Design the fixed half of a pair of folding scissors: it swings out of a knife handle and carries the moving lever.

Datum: its pivot, a 2.5 mm pin, x toward the tip. Shut, a spring face lies at y = 3.8, from x = -3 to 6.7. Open, it lies at y = -3.8, with its end at x = 3 as the stop. It yields 0.8 mm.

The lever turns on the rear face, on a rivet at (44.2, -1.8) with a 1.9 mm tail, to be set flush in front. The lever's end lands at about x = 16, y = 3.3; a 20 N thumb presses it at x = 15. A hairpin spring ends in a curl 3.45 mm across; its 17 mm back leaves the curl at (15.4, -1.7), falls at 4.3° and must flex.

Depth is 1.17 mm, less 0.04 mm play. The handle's edge is at y = -7.2 near mid-length and -6.45 at x = 3; a nail opens the tool. Beyond x = 72, keep below y = -2.9. 50,000 a year.

Everything here hangs on one flat blank, so I pierce and blank it from 420 stainless, harden it and grind it to 1.13 mm. The flat rear face is also the shearing face.

The edge runs from x = 53.6 to 72.6 and is ground at 60° from the front, a stout edge for shearing. The rivet hole is countersunk to 2.7 mm in front, so the peened tail ends flush.

A round pocket of 3.35 mm grips the 3.45 mm curl by its own spring. From there the upper edge drops 0.4 mm below the hairpin's back, which leaves it free to flex. That thins the shank to about 2.4 mm near x = 24. The thumb bends it by 20 N × 9 mm, and 180 / 1.08 = 166 MPa is mild.

The tang has 3.8 mm flats and a 4.6 mm round. A straight edge at y = 3.3 stops the lever, and the wall of the nail nick sits at y = -8.5, 1.3 mm outside the handle.

The model, in FreeCAD:

```python
"""Scissor arm."""

import math
import FreeCAD as App
import Part
from FreeCAD import Vector

thin_spring_t = 1.17
side_play = 0.04  # tools are ground this much thinner than their springs, and run oiled
scissor_t = thin_spring_t - side_play
pin_d = 2.5
pin_play = 0.1
hole_d = pin_d + pin_play
tang_r, tang_flat, cam_corner = 4.6, 3.8, 0.4
shoulder_x, shoulder_y = 3, 6.4  # the stop of the open tool; closed, it is flush with the handle's edge
kick_x = 6
nick_slope, nick_cutter_w = 19, 2
rivet_at = (44.2, -1.8)
rivet_d = 1.9
rivet_sink = 0.4
arm_edge = [(53, -4.2), (72.6, -3.5)]
scissor_bevel = 60
arm_nick = ((34.5, -8.5), 16, 0.6)
lever_stop = 3.3
hairpin_at = (15.4, -1.7)
hairpin_slope = -4.3
hairpin_t = 0.25
curl_r = 1.6
curl_grip = 0.1


def outline(corners):
    """A closed outline with straight sides and rounded corners; the first corner is sharp."""
    first = Vector(*corners[0][:2])
    edges = []
    last = first
    for before, (x, y, *r), after in zip(corners, corners[1:], corners[2:] + corners[:1]):
        corner = Vector(x, y, 0)
        if not r:
            edges.append(Part.LineSegment(last, corner).toShape())
            last = corner
            continue
        back = (Vector(*before[:2]) - corner).normalize()
        ahead = (Vector(*after[:2]) - corner).normalize()
        half = back.getAngle(ahead) / 2
        reach = r[0] / math.tan(half)
        start, end = corner + back * reach, corner + ahead * reach
        middle = corner + (back + ahead).normalize() * (r[0] / math.sin(half) - r[0])
        edges.append(Part.LineSegment(last, start).toShape())
        edges.append(Part.Arc(start, middle, end).toShape())
        last = end
    edges.append(Part.LineSegment(last, first).toShape())
    return Part.Face(Part.Wire(edges))


def turned(corners, at, angle):
    """Corners turned about the origin, then moved."""
    c, s = math.cos(math.radians(angle)), math.sin(math.radians(angle))
    return [(at[0] + x * c - y * s, at[1] + x * s + y * c, *r) for x, y, *r in corners]


def cammed(corners, r, t):
    """A blank whose end is cut to a cam of radius r about the pin, with eased corners."""
    waste = Part.makeBox(3 * r, 3 * r, t, Vector(-3 * r, -1.5 * r, 0)).cut(Part.makeCylinder(r, t))
    corner_x = -math.sqrt(r**2 - tang_flat**2)
    blank = outline(corners).extrude(Vector(0, 0, t)).cut(waste)
    cam_edges = [e for e in blank.Edges if abs(e.CenterOfMass.x - corner_x) < 0.1]
    return blank.makeFillet(cam_corner, cam_edges)


def end_tool(corners, t):
    """A blank on the cam tang: the kick, a flat for closed, the round end, and a flat up to the shoulder for open."""
    flats = [
        (kick_x, tang_flat), (kick_x / 2, tang_flat - 0.3, 5), (0, tang_flat), (-2 * tang_r, tang_flat),
        (-2 * tang_r, -tang_flat), (shoulder_x, -tang_flat, 0.3),
    ]
    return cammed(flats + corners, tang_r, t)


def nail_nick(nick, z):
    """A nail nick in the face at z; the cutter's axis leans toward the tool's back."""
    at, d, depth = nick
    c, s = math.cos(math.radians(nick_slope)), math.sin(math.radians(nick_slope))
    centre = Vector(*at, z) + Vector(0, -s, c) * (d / 2 - depth)
    return Part.makeCylinder(d / 2, nick_cutter_w, centre, Vector(0, c, s))


def bevel(a, b, z, angle):
    """What the wheel takes off left of the edge from a to b, rising from z."""
    way, slope = b - a, math.tan(math.radians(angle))
    left = Vector(-way.y, way.x, 0).normalize()
    top = scissor_t - z + 0.05
    profile = [(-0.5, -0.5 * slope), (top / slope, top), (-0.5, top)]
    points = [a + left * x + Vector(0, 0, z + y) for x, y in profile]
    return Part.Face(Part.makePolygon(points + points[:1])).extrude(way)


def run_out(a, b, before=0.0, after=0.0):
    """The edge from a to b, drawn on past its ends."""
    a, b = Vector(*a), Vector(*b)
    way = (b - a).normalize()
    return a - way * before, b + way * after


def arm_blank():
    """A round pocket grips the hairpin's curl; from there the shank falls away, so that the whole hairpin can flex."""
    eye_r = curl_r + hairpin_t / 2
    seat = turned([(20.8, -0.4, 3), (4, -0.4, 2), (2, 0, 2), (0, 0), (0, eye_r), (1.5, eye_r + 0.8)], hairpin_at, hairpin_slope)
    blank = end_tool(
        [(shoulder_x, -shoulder_y, 0.4), (13, -4.7, 30), (26.3, -5.2, 8), (34.3, -11.4, 5), (41.5, -5.6, 9), (52.2, -5.9, 0.6),
         (*arm_edge[0], 0.6), (*arm_edge[1], 0.3), (64.5, 0.8, 22), (40.7, 1.9, 1), *seat,
         (17, lever_stop, 0.8), (9, lever_stop, 5)],
        scissor_t,
    )
    eye = turned([(0, eye_r)], hairpin_at, hairpin_slope)[0]
    pocket = Part.makeCylinder(eye_r - curl_grip / 2, scissor_t, Vector(*eye))
    return blank.cut(pocket)


part = arm_blank().cut(Part.makeCylinder(hole_d / 2, scissor_t))

sink_r = rivet_d / 2 + rivet_sink
part = part.cut(Part.makeCylinder(rivet_d / 2, scissor_t, Vector(*rivet_at)))
part = part.cut(Part.makeCone(0, sink_r, sink_r, Vector(*rivet_at, scissor_t - sink_r)))

part = part.cut(bevel(*run_out(*arm_edge, -0.6, 1), 0.05, scissor_bevel))
part = part.cut(nail_nick(arm_nick, scissor_t))

result = part.removeSplitter()
Part.show(result)
```
